Design the front edge of a chest's side panel, which is seen and touched every day and runs from the floor to the underside of the top, 1,340 mm. Measured back from the face of the shut drawers, the panel's 3 mm outer skin starts at 6 mm, while its 15 mm core and 3 mm inner skin start at 21 mm; the panel is 21 mm thick in all. The top's edge stands 6 mm in front of the drawer faces, and this part should stay behind it. Drawer fronts pass 1.5 mm from the panel's inner face. It must cover the plywood edges and survive knocks from shoes and vacuum cleaners. Left and right sides together need 4,000 a year.

Ash takes knocks well and moulds cleanly, so this is a moulded ash strip, crosscut to 1,340 mm, stained dark and lacquered.

The section is 21 mm wide, to match the panel, and 24 mm deep. A 3 mm rebate starts 9 mm behind the nose. The outer skin lies in it with a 15 mm lap, which hides the skin's edge and gives a long-grain glue face over the full height. The back of the strip butts against the core and inner skin.

The front is a shallow arc that rises 4 mm, with its corners rounded to 3 mm, so there is no sharp edge to chip or to catch a hand. It stands 3 mm in front of the drawers and 3 mm behind the top's edge.

The section is constant and both ends are square. One piece therefore serves both sides, turned end for end.

CAD program (FreeCAD, mm):

```python
"""Lipping. Rounded front edge of a side, rebated for the outer skin. The left one is turned end for end.

y = 0 is the nose, 3 mm in front of the face of the shut drawers, and y runs back; z = 0 is at half height.
"""

import FreeCAD as App
import Part
from FreeCAD import Vector

CASE_H = 1340
LIP_RISE = 4
LIP_R = 3
LIP_SEEN = 9
LIP_D = 24
SKIN, CORE = 3, 15  # thickness of each of the panel's skins, and of its core
SIDE_T = CORE + 2 * SKIN

left = Vector(-SIDE_T / 2, LIP_RISE, -CASE_H / 2)
nose = Vector(0, 0, -CASE_H / 2)
right = Vector(SIDE_T / 2, LIP_RISE, -CASE_H / 2)
back_right = Vector(SIDE_T / 2, LIP_D, -CASE_H / 2)
back_left = Vector(-SIDE_T / 2, LIP_D, -CASE_H / 2)

front = Part.Arc(left, nose, right).toShape()
sides = Part.makePolygon([right, back_right, back_left, left])
profile = Part.Face(Part.Wire([front] + sides.Edges))
lipping = profile.extrude(Vector(0, 0, CASE_H))

# the two upright edges where the rounded front meets the sides
corners = [e for e in lipping.Edges if abs(e.CenterOfMass.y - LIP_RISE) < 1e-4]
lipping = lipping.makeFillet(LIP_R, corners)

rebate = Part.makeBox(SKIN, LIP_D, CASE_H, Vector(SIDE_T / 2 - SKIN, LIP_SEEN, -CASE_H / 2))

result = lipping.cut(rebate)
Part.show(result)
```
